- Two of these fix a gauge in a saw table's T-slot. Each presses on the slot's floor and lifts the gauge until it jams under the slot's lips.
- Datum: top of the gauge's plate, on the screw's axis.
- Thread: M8 x 1.25, tapped through 19.3 mm of aluminium below the datum.
- The slot's floor is 19.8 to 20.0 mm below the datum when locked. Released, nothing may stand out below 19.3 mm.
- The floor is cast iron and must not be scarred.
- An 18 mm knob stands 34 mm away, centre to centre; fingers must fit between.
- Turned by bare fingers, up to 1 N m, often, in sawdust.
- 6,000 a year.

The tip has to reach 20 mm and draw back to 19.3, so the screw is 22 mm long under its collar. That leaves 2 mm in hand when locked and a 2.7 mm gap under the collar when the tip is flush.

I turn it from C360 brass, which is softer than the cast-iron floor and cuts and knurls cleanly. At 1 N m the thrust is 1 / (0.2 x 0.008) = 625 N. The thread takes that; the 6.2 mm relief above it carries only the twist, at 16 x 1000 / (π x 6.2³) = 21 MPa.

The knob is 24 mm across and 8 high, with a diamond knurl and chamfered edges. It leaves 13 mm to the neighbouring knob. A collar 10 mm across and 4 high keeps it 6 mm above the plate when locked, so fingertips can get under its rim. The chamfered tip starts easily in the thread.

CAD program (CadQuery, mm):

```python
"""Lock screw, drawn tip up: z = 0 on the collar's face, about 2 mm above the plate's top when locked."""

from math import cos, pi, radians, sqrt
import cadquery as cq

LOCK_D = 8
LOCK_PITCH = 1.25
KNOB_EDGE = 0.6
KNURL_PITCH, KNURL_ANGLE, KNURL_DEPTH = 1.2, 30, 0.3  # DIN 82 diamond knurl
LOCK_KNOB = (24, 8)
LOCK_L = 22
LOCK_COLLAR = (10, 4)


def thread_relief(d, pitch):
    """Diameter and width of the groove between a thread and its shoulder."""
    return round(d - 1.4 * pitch, 1), max(2 * pitch, 1.5)


def threaded_end(d, pitch, length):
    """Relief, thread and chamfer, from a shoulder at z = 0."""
    relief_d, relief_w = thread_relief(d, pitch)
    return (
        cq.Workplane("XY")
        .circle(relief_d / 2)
        .extrude(relief_w)
        .faces(">Z")
        .workplane()
        .circle(d / 2)
        .extrude(length - relief_w)
        .faces(">Z")
        .edges()
        .chamfer((d - relief_d) / 2)
    )


def knurled(d, height, edge=KNOB_EDGE, pitch=KNURL_PITCH, depth=KNURL_DEPTH):
    """A chamfered disc with a diamond knurl, below z = 0."""
    grooves, groove = round(pi * d * cos(radians(KNURL_ANGLE)) / pitch), depth * sqrt(2)
    disc = cq.Workplane("XY").circle(d / 2).extrude(-height).edges("%CIRCLE").chamfer(edge)
    for lean in (-KNURL_ANGLE, KNURL_ANGLE):
        bar = (
            cq.Workplane("XY")
            .box(groove, groove, 2 * height)
            .rotate((0, 0, 0), (0, 0, 1), 45)
            .rotate((0, 0, 0), (1, 0, 0), lean)
            .val()
        )
        disc = disc.cut(
            cq.Workplane("XY", origin=(0, 0, -height / 2))
            .polarArray(d / 2, 0, 360, grooves)
            .eachpoint(lambda loc: bar.moved(loc))
        )
    return disc


knob = LOCK_KNOB
collar = LOCK_COLLAR
d = LOCK_D
pitch = LOCK_PITCH
length = LOCK_L

collar_d, collar_h = collar
screw = (
    knurled(*knob)
    .translate((0, 0, -collar_h))
    .union(cq.Workplane("XY").circle(collar_d / 2).extrude(-collar_h))
    .union(threaded_end(d, pitch, length))
)

result = screw
```
